- 3,000 a year, for a faucet whose hose runs inside a large coil spring.
- This part carries the spring's foot on the riser, an 18 mm brass tube. It is slid on from above and locked at its height.
- Spring: 37 mm outside, 26 inside, 5.5 mm round wire. The first half turn is flat and square to the axis; after that the wire rises 16.5 mm a turn.
- Load: about 17 N of spring, hose and sprayer, plus pulls of up to 30 N in changing directions.
- The foot must neither lift nor turn.
- Hot splashes and detergent.

A ring-shaped channel holds the coil from both sides: 37.4 mm outside at the floor, with an inner sleeve of 25.6 mm that also fits the riser. The channel is 12 mm deep in a 42 mm cup. PA6-GF30, injection moulded, gives this shape in one piece.

Two M4 set screws run inwards across the flat coil, just above the wire. One stands 30 degrees from the wire's end, in the gap under the next turn; the other is at 180 degrees, where the wire starts to rise. Together they stop lifting and turning. Each passes through the cup's wall and the inner sleeve, so it is held on both sides of the wire.

A 33 mm hub, reaching 15 mm below the channel's floor, takes an M5 grub screw that locks the seat to the riser. Its thread is in a square steel nut, in a slot open from below. The rest of the hub is cored out to keep the walls even.

The model, in CadQuery:

```python
"""Spring seat."""

from math import radians, tan
import cadquery as cq

M4_D = 4
M5_D = 5
RISER_D = 18
CUP_D = 42
GUIDE_D = 46
CUP_RIM = 12
CUP_FLOOR = 2.5
HUB_D = 33
HUB_LEN = 15
SEAT_GRUB = -8
GRUB_NUT_AF = 8
GRUB_NUT_T = 2.7
SEAT_NUT = 12.5
COIL_D = 37
COIL_WIRE = 5.5
FLAT_END = 180
LOCK_ANGLES = (30, FLAT_END)
COIL_BORE = COIL_D - 2 * COIL_WIRE


def outline(*corners):
    """A face through corners (x, y) or (x, y, radius)."""
    points = [c[:2] for c in corners]
    sketch = cq.Sketch().polygon([*points, points[0]])
    for x, y, radius in (c for c in corners if len(c) == 3):
        sketch = sketch.vertices(cq.selectors.NearestToPointSelector((x, y, 0))).fillet(radius).reset()
    return sketch


def turned(*corners, bore=0):
    """A round body through corners (diameter, z) or (diameter, z, radius), closed along a plain bore or, with None, on itself."""
    ends = [] if bore is None else [(bore, c[1]) for c in (corners[-1], corners[0]) if c[0] != bore]
    profile = outline(*[(d / 2, *rest) for d, *rest in (*corners, *ends)])
    return cq.Workplane("XZ").placeSketch(profile).revolve(360, (0, 0, 0), (0, 1, 0))


def grub_hole():
    """From a piece's axis to the near side: room for a grub screw."""
    return turned((M5_D + 0.2, 0), (M5_D + 1.4, 60)).rotate((0, 0, 0), (1, 0, 0), 90)


def nut_slot(wall, room=GRUB_NUT_T + 0.3):
    """From below: a slot for that screw's square nut, which bears outward on solid plastic"""
    width = GRUB_NUT_AF + 0.2
    depth = 2 * GRUB_NUT_AF
    flare = 2 * depth * tan(radians(0.6))
    return (
        cq.Workplane("XY", origin=(0, room / 2 - wall, GRUB_NUT_AF / 2 + 0.2))
        .rect(width, room)
        .workplane(offset=-depth)
        .rect(width + flare, room + flare)
        .loft()
    )


def cored(outer, inner, depth, *bosses):
    """A drafted ring pocket above z = 0 that leaves a radial boss standing at each (width, angle, from height)"""
    pocket = turned((inner, 0), (outer, 0), (outer - 0.04 * depth, depth, 0.8), (inner + 0.04 * depth, depth, 0.8), bore=None)
    for width, angle, z in bosses:
        boss = (
            cq.Workplane("YZ")
            .polyline([(-width / 2, z), (width / 2, z), (width / 2 + 0.3, depth), (-width / 2 - 0.3, depth)])
            .close()
            .extrude(outer)
            .rotate((0, 0, 0), (0, 0, 1), angle)
        )
        pocket = pocket.cut(boss)
    return pocket


def spring_cup(d, hub, *inside):
    """A cup for the coil's flat end, on a hub; the inside runs from the floor to the hub's end."""
    return turned((HUB_D - 1, -hub, 1.5), (HUB_D, -CUP_FLOOR), (d - 0.5, -CUP_FLOOR, 1.5), (d, CUP_RIM),
                  (COIL_D + 0.7, CUP_RIM), (COIL_D + 0.4, 0, 1), *inside, bore=None)


def seat_moulding():
    seat = spring_cup(CUP_D, HUB_LEN, (COIL_BORE - 0.4, 0, 1), (COIL_BORE - 0.8, CUP_RIM, 1),
                      (RISER_D + 0.5, CUP_RIM), (RISER_D + 0.2, 0), (RISER_D + 0.5, -HUB_LEN, 1))
    return (
        seat
        .cut(cored(27.6, 22.6, HUB_LEN - CUP_FLOOR, (13, -90, 0)).translate((0, 0, -HUB_LEN)))
        .cut(grub_hole().translate((0, 0, SEAT_GRUB)))
        .cut(nut_slot(SEAT_NUT, SEAT_NUT / 2).translate((0, 0, SEAT_GRUB)))
    )


cup = seat_moulding()

tapped_cup = cup
for angle in LOCK_ANGLES:
    lock = (
        cq.Workplane("YZ", origin=(0, 0, COIL_WIRE + M4_D / 2 + 0.05))
        .circle(M4_D / 2)
        .extrude(GUIDE_D)
        .rotate((0, 0, 0), (0, 0, 1), angle)
    )
    tapped_cup = tapped_cup.cut(lock)

result = tapped_cup
```
